- Ties a lift slide to its toothed belt, and takes the end stops' push. 1,000 a year. In mm: x forward from the slide's back face, y from the guide carriage's middle, z from its mid-height.
- Slide's seat: x −1.5, y 10–17, z ±15.5, with M3 screws from the front at y 13, z −12, 0, 12.
- A 2 mm pin locates the slide: y 13.5, z −6.
- Carriage alongside: fills y up to 10, x from −8 forward.
- Belt: 6 wide, x −19.5 to −13.5, its back at y 7.6. A toothed jaw presses it from the other side, held by M2.5 screws at x −22.1, z −6.75 and 5.25.
- Fixed plate at x −25. Stop buffers, 6 across, stand on it at y 11, 4.5 high; they must meet faces at z ±10.
- Load: 48 N along z.

The seat lies outside the carriage and the belt lies behind it, so the section becomes a Z: a block for the slide, and a leg that steps inward to the belt. I mill it from both sides in 6061.

The block's side is at y 10.3, clear of the carriage by 0.3 mm. The leg is 4.8 mm thick, from y 7.6 to 12.4, and stops 0.5 mm short of the fixed plate. It is only 20 mm long, so its ends are the stop faces, while the block keeps the seat's full 31 mm for three screws. Radii of 3.5 mm join the two.

The neck of the Z is thin, about 2.3 mm, but the load runs along its length. With 48 N on a stop, 11.5 mm away, it sees 552 N mm over 20 mm: about 4 MPa.

The pin is pressed into a reamed hole, 4.5 mm deep. It fixes the slide's height, which three clearance holes would leave loose.

The part in CadQuery (millimetres):

```python
"""Belt clamp."""

import cadquery as cq

CLEAR = {2: 2.4, 2.5: 2.9, 3: 3.4, 4: 4.5}  # clearance hole of each thread
PITCH = {2: 0.4, 2.5: 0.45, 3: 0.5, 4: 0.7, 5: 0.8}
LEAD_IN = 0.3
PIN_TIGHT = 1.98
REAM_STOCK, REAM_RUN_ON = 0.2, 1
BELT_PITCH = 3
PULLEY_TEETH = 15
BELT_BACK = 7.6
MOTOR_Z = 150
BASE_T = 7.5
RIB_H = 15
RAIL_X = BASE_T + RIB_H
GUIDE_H = 10
CARRIAGE_W = 20
CARRIAGE_Z = 99
SLIDE_X = RAIL_X + GUIDE_H
SLIDE_Y = (-13, 17)
LAND_T, LAND_Y = 1.5, CARRIAGE_W / 2  # a land on the back: its flank lies against the carriage's datum side, and the belt clamp seats on it
CLAMP_L, CLAMP_SCREW_Y, CLAMP_SCREWS, CLAMP_TAP = 31, 13, (-12, 0, 12), 6
CLAMP_PIN_Y, CLAMP_PIN_Z = (LAND_Y + SLIDE_Y[1]) / 2, -6  # the pin that the slide is set onto, in the middle of the land's width
CLAMP_PIN_IN = 4.5
CLAMP_LEG, CLAMP_ROOT = 20, 3.5  # the leg's ends meet the buffers
CLAMP_X = BASE_T + 0.5 - SLIDE_X
CLAMP_Y = (BELT_BACK, 10.3, 12.4, SLIDE_Y[1])  # belt face, beside the carriage, screw face, far edge
CLAMP_STEPS = (-11.5, -10.5)
JAW_SCREWS, JAW_SCREW_X = (-6, 6), 2.4
FIRST_TOOTH = MOTOR_Z - -PULLEY_TEETH / 4 % 1 * BELT_PITCH
JAW_Z = FIRST_TOOTH - round((FIRST_TOOTH - CARRIAGE_Z) / BELT_PITCH) * BELT_PITCH - CARRIAGE_Z


def bore(mouth, d, depth):
    """A hole that goes in along -x from the origin: the mouth's (x, radius) points, then a drilled end with its cone."""
    points = [(0, 0), *mouth, (-depth, d / 2), (-depth - 0.3 * d, 0)]
    return cq.Workplane("XY").polyline(points).close().revolve(360, (0, 0), (1, 0))


def blind_thread(d, depth):
    """A tapped hole, and the tap drill's run-on of two pitches under it."""
    drill = d - PITCH[d]
    return bore([(0, d / 2), (-depth, d / 2), (-depth, drill / 2)], drill, depth + 2 * PITCH[d])


def pilot_drill(d):
    """The stock drill that goes before a reamer."""
    return round(d - REAM_STOCK, 1)


def blind_ream(d, depth):
    """A locating pin's hole, and the drill's run-on under it."""
    drill = pilot_drill(d)
    mouth = [(0, d / 2 + LEAD_IN), (-LEAD_IN, d / 2), (-depth, d / 2), (-depth, drill / 2)]
    return bore(mouth, drill, depth + REAM_RUN_ON)


belt, side, screws, far = CLAMP_Y
low, high = CLAMP_STEPS
outline = [(CLAMP_X, belt), (high, belt), (high, side), (-LAND_T, side), (-LAND_T, far), (low, far), (low, screws), (CLAMP_X, screws)]
clamp = cq.Workplane("XY").polyline(outline).close().extrude(CLAMP_L / 2, both=True)

leg_end = cq.Workplane("XY").box(CLAMP_L, 2 * far, CLAMP_L).edges("|Y").fillet(CLAMP_ROOT)
for way in (-1, 1):
    clamp = clamp.cut(leg_end.translate((high - CLAMP_L / 2, 0, way * (CLAMP_LEG + CLAMP_L) / 2)))

for z in CLAMP_SCREWS:
    clamp = clamp.cut(blind_thread(3, CLAMP_TAP).translate((-LAND_T, CLAMP_SCREW_Y, z)))
clamp = clamp.cut(blind_ream(PIN_TIGHT, CLAMP_PIN_IN).translate((-LAND_T, CLAMP_PIN_Y, CLAMP_PIN_Z)))

jaw_holes = (
    cq.Workplane("XZ", origin=(0, screws, 0))
    .pushPoints([(CLAMP_X + JAW_SCREW_X, JAW_Z + z) for z in JAW_SCREWS])
    .circle(CLEAR[2.5] / 2)
    .extrude(screws - belt)
)
result = clamp.cut(jaw_holes)
```
